A tall indoor robot's floor joins running gear and frame; 590 N may land on the front castor alone, whose wheel trails 22 mm. From its centre (x sideways, y back, mm) it takes castors on M8 at (0,±222) and (±185,±123); columns, M5, at (±55,±10); posts, M6, at (±52,-165) and (±158,175); pivot blocks, M5, at x ±103 and ±151, y -188 and -162, with 5 mm pins at y -210; and on M4 the battery at (±134,107/143), driver at (±71,-130/-70), scanner at (±49,-228), dock panel at (±40,248), skirt clips, by pairs 16 apart, at radius 256, 24 and 147 degrees from the front, and bumper buffers at radius 254, 17 and 140 degrees. Wheels, 140 x 46 at (±190,0), pass through on arms at x ±127; the bumper, inside radius 281, must stop after 3 mm and works switches at radius 268.7, 17, 45, 135 and 164 degrees, each on two M3 screws 22.2 apart along the rim and 10.3 across it, the forward one further in; floor sensors look down at (±92,234), with M3 screws 15 to either side in x; 150 yearly.

Nearly everything here is a hole in one plane, so a flat laser-cut disc does the job without bends or welds.

When the robot reverses, the front castor's wheel stands 57 + 22 = 79 mm ahead of the nearest posts. With all 590 N on it, the moment is 46.6 N m. Between the two post holes 97 mm of plate is left, and at 4 mm thickness that gives 46,600 / 260 = 179 MPa, against 235 for mild steel. Steel also puts about 6 kg where a tall robot wants it.

The disc has a radius of 272 mm, well inside the bumper. Eight small lobes reach out to 278, one at each switch, and end the bumper's travel after 2.9 mm. Each wheel gets a 55 x 152 opening, joined to a notch for its arm. Two 20 x 10 windows let the floor sensors see down. The M3 and M4 holes are tapped in the plate, so no loose nuts are needed underneath.

The part in build123d (millimetres):

```python
"""Base plate."""

import math
from build123d import *

RIM_BOLT_R = 254
RIM_BOLT_ANGLES = (17, 140)
BUMPER_ANGLES, BUMPER_R, BUMPER_STOP_R, BUMPER_STOP_D, BUMPER_STOP_X = (45, 135, 17, 164), 268.7, 278, 240, 3  # its switches, and the base plate's lobes that end its travel
BASE_Z, BASE_T, BASE_R = 70, 4, 272
BASE_TOP = BASE_Z + BASE_T
WHEEL_D, WHEEL_W, WHEEL_X = 140, 46, 190  # 5.5 inch hub motors
CASTORS = [(0, -222), (185, -123), (-185, -123), (185, 123), (-185, 123), (0, 222)]
CARRIER_X = 127
SWING_L = 175
BLOCK_ENDS = (-41, 19)
BLOCK_WEB = 12
BLOCK_BOLTS = (48, 26)
BLOCK_PIN = (5, 20)
NOTCH_X, NOTCH_FRONT, NOTCH_BACK = 78, 54, 30
POSTS = [(52, -165), (-52, -165), (158, 175), (-158, 175)]
BATTERY_Y = 125
STRAP_BOLTS = (268, 36)
DRIVER_Y = -100
DRIVER_BOLTS = (142, 60)
SCANNER_Y = -228
STAND_BOLT_X = 49
SENSOR_BOLTS = 30
SENSOR_EYE = (18, 8)
AHEAD_AT = (110, -222)
ASTERN_AT = (92, 234)
DOCK_BOLTS = (40, 248)
CLIP_ANGLES = (147, 24)
CLIP_BOLTS = (256, 16)
COLUMN_X = 55
COLUMN_W = 20
CASTOR_STEM = (8, 15)
SWITCH = (27.8, 15.9, 10.3)
SWITCH_BOLTS = (11.1, 5.15)
CLEAR = {2: 2.4, 3: 3.4, 3.5: 3.8, 4: 4.5, 5: 5.5, 6: 6.6, 8: 9}
SIDES = (1, -1)


def sin(degrees):
    return math.sin(math.radians(degrees))


def cos(degrees):
    return math.cos(math.radians(degrees))


def spot(place, *point):
    return (place * Pos(*point)).position


def grid(a, b, centre=(0, 0)):
    return [(centre[0] + i * a / 2, centre[1] + j * b / 2) for i in SIDES for j in SIDES]


def from_front(radius, angle):
    return (radius * sin(angle), -radius * cos(angle))


def holes(d, points):
    """Round holes in the open sketch."""
    with Locations(*points):
        Circle(d / 2, mode=Mode.SUBTRACT)


RIM_BOLTS = [from_front(RIM_BOLT_R, s * a) for a in RIM_BOLT_ANGLES for s in SIDES]
PIVOTS = [(s * CARRIER_X, -SWING_L) for s in SIDES]
BLOCK_PINS = [(s * BLOCK_BOLTS[0] / 2, BLOCK_ENDS[0] + BLOCK_WEB / 2) for s in SIDES]
BLOCK_HOLES = [p for pivot in PIVOTS for p in grid(*BLOCK_BOLTS, pivot)]
BLOCK_PIN_HOLES = [(x + u, y + v) for x, y in PIVOTS for u, v in BLOCK_PINS]
BUMPER_TURNS = [Rot(0, 0, s * a + 180) * Rot(0, 180 * (s < 0), 0) for a in BUMPER_ANGLES for s in SIDES]  # the right-hand switches lie on their other side, so that every lever points forward
BUMPER_Z = BASE_TOP + SWITCH[2] / 2
BUMPERS = [Pos(0, 0, BUMPER_Z) * turn * Pos(0, BUMPER_R, -SWITCH[2] / 2) for turn in BUMPER_TURNS]
SWITCH_HOLES = [(-s * SWITCH_BOLTS[0], s * SWITCH_BOLTS[1]) for s in SIDES]
BUMPER_HOLES = [spot(place, *p, SWITCH[2] / 2) for place in BUMPERS for p in SWITCH_HOLES]
SENSOR_HOLES = [(s * SENSOR_BOLTS / 2, 0) for s in SIDES]
AHEAD, ASTERN = ([(s * x, y) for s in SIDES] for x, y in (AHEAD_AT, ASTERN_AT))
COLUMN_BOLTS = grid(2 * COLUMN_X, COLUMN_W)
CLIPS = [Rot(0, 0, s * a + 180) * Pos(0, 0, BASE_TOP) for a in CLIP_ANGLES for s in SIDES]
CLIP_FEET = [spot(clip, s * CLIP_BOLTS[1] / 2, CLIP_BOLTS[0], 0) for clip in CLIPS for s in SIDES]
STRAP_HOLES = grid(*STRAP_BOLTS, (0, BATTERY_Y))
DRIVER_HOLES = grid(*DRIVER_BOLTS, (0, DRIVER_Y))
STAND_HOLES = [(s * STAND_BOLT_X, SCANNER_Y) for s in SIDES]
DOCK_HOLES = [(s * DOCK_BOLTS[0], DOCK_BOLTS[1]) for s in SIDES]

with BuildPart() as plate:
    with BuildSketch():
        Circle(BASE_R)
        with Locations(*[spot(turn, BUMPER_STOP_X, BUMPER_STOP_R - BUMPER_STOP_D / 2) for turn in BUMPER_TURNS]):
            Circle(BUMPER_STOP_D / 2)
        with Locations(*[(s * WHEEL_X, 0) for s in SIDES]):
            RectangleRounded(WHEEL_W + 9, WHEEL_D + 12, 8, mode=Mode.SUBTRACT)
        with Locations(*[(s * (NOTCH_X + WHEEL_X) / 2, (NOTCH_BACK - NOTCH_FRONT) / 2) for s in SIDES]):
            RectangleRounded(WHEEL_X - NOTCH_X, NOTCH_FRONT + NOTCH_BACK, 8, mode=Mode.SUBTRACT)
        with Locations(*ASTERN):
            RectangleRounded(SENSOR_EYE[0] + 2, SENSOR_EYE[1] + 2, 3, mode=Mode.SUBTRACT)
        holes(CLEAR[CASTOR_STEM[0]], CASTORS)
        holes(CLEAR[6], POSTS)
        holes(CLEAR[5], COLUMN_BOLTS + BLOCK_HOLES)
        holes(BLOCK_PIN[0], BLOCK_PIN_HOLES)
        holes(4, STRAP_HOLES + DOCK_HOLES + RIM_BOLTS + DRIVER_HOLES + STAND_HOLES + [(p.X, p.Y) for p in CLIP_FEET])
        holes(3, [(p.X, p.Y) for p in BUMPER_HOLES] + [(x + u, y) for x, y in ASTERN for u, _ in SENSOR_HOLES])
    extrude(amount=BASE_T)

result = plate.part
```
